The top of our oil mist separator has to come off at each cartridge change, seal again afterwards, and carry the gas outlet.

Use its underside as datum. It rests on a soft full-face gasket, 352 to 392 mm across. Below that is the can's flange, 390 across, with eight holes of 7 evenly spaced on a 370 circle for M6 screws. Each screw presses the gasket with 1.9 kN. The outlet tube is 88.9 outside and central. Its lower end is level with the datum and its top is 150 above. The joint between them must be gas-tight.

The housing is leak tested at 0.05 MPa and must not yield. The exhaust hose may pull sideways on the top of the tube with 300 N. Inside are air, water vapour and oil mist at 5 to 80 C. Nothing may reach beyond 450 across. Output is 600 separators a year, with one cover each.

A dished cover would be lighter, but it needs a forming tool, and at 600 a year flat plate is simpler. This is a 6 mm S235 disc, laser cut with all its holes, then welded to the outlet tube and powder coated.

The leak test sets the thickness. With the plate held at the screw circle, and twice a solid plate's stress to allow for the central hole, it sees 2.48 x 0.05 x 185² / 6² = 118 MPa. In 4 mm the same sum gives 265, above the yield of 235. The margin at 6 also serves the hose's pull, which brings 300 x 144 = 43 Nm to the upper face.

The cover is 390 across, to match the flange. Its eight 7 mm holes on the 370 circle give the M6 screws 1 mm of play, so the cover drops on easily. They run through the gasket near the middle of its width, so tightening hardly bends the plate. The central hole is 89.3, which gives the tube 0.4 of play for welding.

CAD program (build123d, mm):

```python
"""Cover."""

from build123d import *

PLATE_T = 6
WELD_PLAY = 0.4
COVER_D = 390
SCREW_PCD = 370
SCREWS = 8
SCREW_HOLE = 7
COVER_HOLES = SCREW_PCD, SCREWS, SCREW_HOLE
PIPE_D = 88.9
PIPE_HOLE = PIPE_D + WELD_PLAY
outside = COVER_D
bore = PIPE_HOLE
height = PLATE_T
holes = COVER_HOLES

with BuildPart() as part:
    with BuildSketch():
        Circle(outside / 2)
        Circle(bore / 2, mode=Mode.SUBTRACT)
        if holes:
            circle, count, diameter = holes
            with PolarLocations(circle / 2, count):
                Circle(diameter / 2, mode=Mode.SUBTRACT)
    extrude(amount=height)

result = part.part
```
